- Carries six ANSI/SLAS plates (85.48 x 127.76 mm, long side front to back) in a liquid handler, and lifts out by hand for cleaning.
- Datum: centre of the underside, front at -y. Plates stand at z = 8 mm, centred on x = 0 and ±106, y = ±70 mm.
- It lies on a flat deck, 382 x 304 mm. Bushes with 10.03 mm shanks, at (-178, -91) and (178, 91), drop over deck pins. A third pin, 6 mm thick and 10 mm high at (-178, 91), must prevent seating back to front.
- Handles fix with M3 screws at x = ±170, y = ±46 mm. Their grips lie 9 mm above the tray, at x = ±183 to ±195 mm.
- At (-106, 70) and (0, 70), racked tips hang down to z = 1.5 mm over 66 x 102 mm.
- Catch a 40 mL leak under every plate.
- Labware weighs 20 N; wiped with 70% ethanol.
- 150 a year.

Plates must drop in easily, sit accurately and leak into something. The tray is milled from one piece of 6061-T6 and anodised, so floor, sumps and guides share one set of positions.

Each nest measures 128.4 x 86.2 mm, which leaves a plate 0.64 mm of play lengthwise and 0.72 mm across. The guides stand 5 mm high with 2 mm bevels that lead the plate in. Those on the long sides stop 7.7 mm short of the corners, so no square inside corner has to be milled, and they leave the middle open for fingers.

Under each plate a sump of 74 x 112 x 5.5 mm holds about 45 mL. It leaves a 2.5 mm floor and a ledge for the plate's rim.

Racked tips leave only 1.5 mm above the underside, too little for a sound milled floor with clearance. Those two positions have open windows instead, so the 40 mL target is missed there. To meet it, each window must be closed from below with a 0.5 mm stainless sheet, bonded all round into a rebate 4 mm wide and 0.6 mm deep. That keeps the underside flat, leaves 0.9 mm under the tips and holds about 60 mL (74 x 112 x 7.4 mm).

The key pin passes an 8.5 mm hole. Turned round, the tray has solid metal at that place and stands on the pin. Notches 6 mm deep in the side edges give fingers room under the handles.

The part in CadQuery (millimetres):

```python
"""Tray. A sump under each plate catches spills; racked tips hang through windows, and end 1.5 above the tray's underside."""

import cadquery as cq

SIDES = (-1, 1)
DECK_W = 382
DECK_L = 304
TRAY_T = 8
NEST_L, NEST_W, NEST_X, NEST_Y = 128.4, 86.2, 106, 140  # SBS nest, and its pitches
GUIDE_H, GUIDE_BEVEL, TRAY_BEVEL = 5, 2, 1
SUMP = (74, 112)
SUMP_DEPTH = 5.5
NESTS = [(i * NEST_X, j * NEST_Y / 2) for j in SIDES for i in (-1, 0, 1)]
RACK_NESTS = NESTS[3:5]
HANDLE_X = 170
HANDLE_L = 104
HANDLE_BAR = 12
HANDLE_SCREWS = [s * (HANDLE_L - HANDLE_BAR) / 2 for s in SIDES]
LOCATORS = [(s * 178, s * 91) for s in SIDES]
BUSH_D = 10
KEY_PIN = (-178, 91)
KEY_PIN_HOLE = 8.5
MARKS, MARK_D = [(s * 184, e * (DECK_L / 2 - 7)) for s in SIDES for e in SIDES], 3.5


def drill(body, points, d):
    """Holes through the tray; a thread is drawn at its major diameter."""
    return body.cut(cq.Workplane("XY").pushPoints(points).circle(d / 2).extrude(TRAY_T))


def nest_guides():
    """The bevelled blocks round the SBS nests, as (x, y, width, length); corners and the middle of each side stay open."""
    gap_x, gap_y, lap = NEST_X - NEST_W, NEST_Y - NEST_L, 19
    edge = NEST_X + NEST_W / 2
    ends = [(NEST_X / 2, gap_x + 2 * lap), (edge + (gap_y - lap) / 2, gap_y + lap)]
    flanks = [(NEST_X / 2, gap_x), (edge + gap_y / 2, gap_y)]
    return ([(s * x, j * NEST_Y, w, gap_y) for s in SIDES for x, w in ends for j in (-1, 0, 1)]
            + [(s * x, j * NEST_Y / 2 + e * 47, w, lap) for s in SIDES for x, w in flanks for j in SIDES for e in SIDES])


# finger room under the handles
notch = (
    cq.Workplane("XY")
    .polyline([
        (DECK_W / 2 - 6, -HANDLE_L / 2 + 6),
        (DECK_W / 2 + 6, -HANDLE_L / 2 - 6),
        (DECK_W / 2 + 6, HANDLE_L / 2 + 6),
        (DECK_W / 2 - 6, HANDLE_L / 2 - 6),
    ])
    .close()
    .extrude(TRAY_T)
)
tray = (
    cq.Workplane("XY")
    .box(DECK_W, DECK_L, TRAY_T, centered=(True, True, False))
    .edges("|Z").fillet(3)
    .cut(notch)
    .cut(notch.mirror("YZ"))
    .edges("|Z").filter(lambda e: abs(e.Center().y) < HANDLE_L).fillet(6)
    .faces(">Z").edges().chamfer(TRAY_BEVEL)
)

for nests, depth in ((NESTS, SUMP_DEPTH), (RACK_NESTS, TRAY_T)):
    tray = tray.cut(
        cq.Workplane("XY", origin=(0, 0, TRAY_T))
        .pushPoints(nests)
        .rect(*SUMP)
        .extrude(-depth)
        .edges("|Z").fillet(8)
    )

blocks = cq.Sketch()
for x, y, w, length in nest_guides():
    blocks = blocks.push([(x, y)]).rect(w, length).reset()
blocks = blocks.vertices().fillet(4).reset()
guides = (
    cq.Workplane("XY", origin=(0, 0, TRAY_T))
    .placeSketch(blocks)
    .extrude(GUIDE_H)
    .faces(">Z").edges().chamfer(GUIDE_BEVEL)
)
tray = tray.union(guides)

tray = drill(tray, LOCATORS, BUSH_D)
tray = drill(tray, [KEY_PIN], KEY_PIN_HOLE)  # back to front, the tray stands on this pin and can't be seated
tray = drill(tray, MARKS, MARK_D)
tray = drill(tray, [(s * HANDLE_X, y) for s in SIDES for y in HANDLE_SCREWS], 3)

result = tray
```
